- Keeps two ball bearings apart in the neck of a small robot, where a 25 mm shaft turns the head.
- Bearings: 6805, 25 x 37 x 7. Outer ring's inside diameter 33.2; inner ring's outside diameter 28.8; the shields lie 0.3 below the faces.
- Housing: aluminium, bore 37, 46 deep from its floor to the retaining plate. Both bearings and this piece go in from the open end.
- The stack may have 0.2 of end play and must not be squeezed.
- The head's weight and a hand's 15 N push pass through, under 40 N in all, at slow speed.
- 15 a year.

The outer rings stand still and the inner ones turn, so the spacer may touch only the outer rings. A plain turned sleeve does it.

Its length follows from the stack: 46 − 2 x 7 − 0.2 = 31.8 mm. If it were more than 0.2 mm longer, the retaining plate would press on the bearings. The outside is 36.9 mm, which slides into the 37 mm bore without jamming.

The bore is 32 mm. That leaves 3.5 mm to the shaft and 1.6 mm to the inner ring; it overhangs the shield by 0.6 mm, which sits 0.3 mm lower and isn't touched. The wall is 2.45 mm, far more than 40 N asks, but easy to chuck without going oval.

Aluminium 6061 suits because it grows with the housing, so the end play hardly changes, warm or cold. The outer edges are chamfered 0.5 mm for entry.

The model, in FreeCAD:

```python
"""Bearing spacer."""

import FreeCAD as App
import Part
from FreeCAD import Vector

PAN_OUTER = 37
PAN_BEARING_W = 7
HOUSING_L = 50
HOUSING_FLOOR = 4
HOUSING_WAY = 32
END_PLAY = 0.2
SPACER_L = HOUSING_L - HOUSING_FLOOR - 2 * PAN_BEARING_W - END_PLAY

EDGE = 0.5  # chamfer on the outer edges of both ends

bore = HOUSING_WAY / 2
r = (PAN_OUTER - 0.1) / 2

# The (radius, z) corners of the wall, each outer edge chamfered
points = [
    (bore, 0),
    (r - EDGE, 0),
    (r, EDGE),
    (r, SPACER_L - EDGE),
    (r - EDGE, SPACER_L),
    (bore, SPACER_L),
]
section = Part.Face(Part.makePolygon([Vector(x, 0, z) for x, z in points + points[:1]]))

result = section.revolve(Vector(0, 0, 0), Vector(0, 0, 1), 360)
Part.show(result)
```
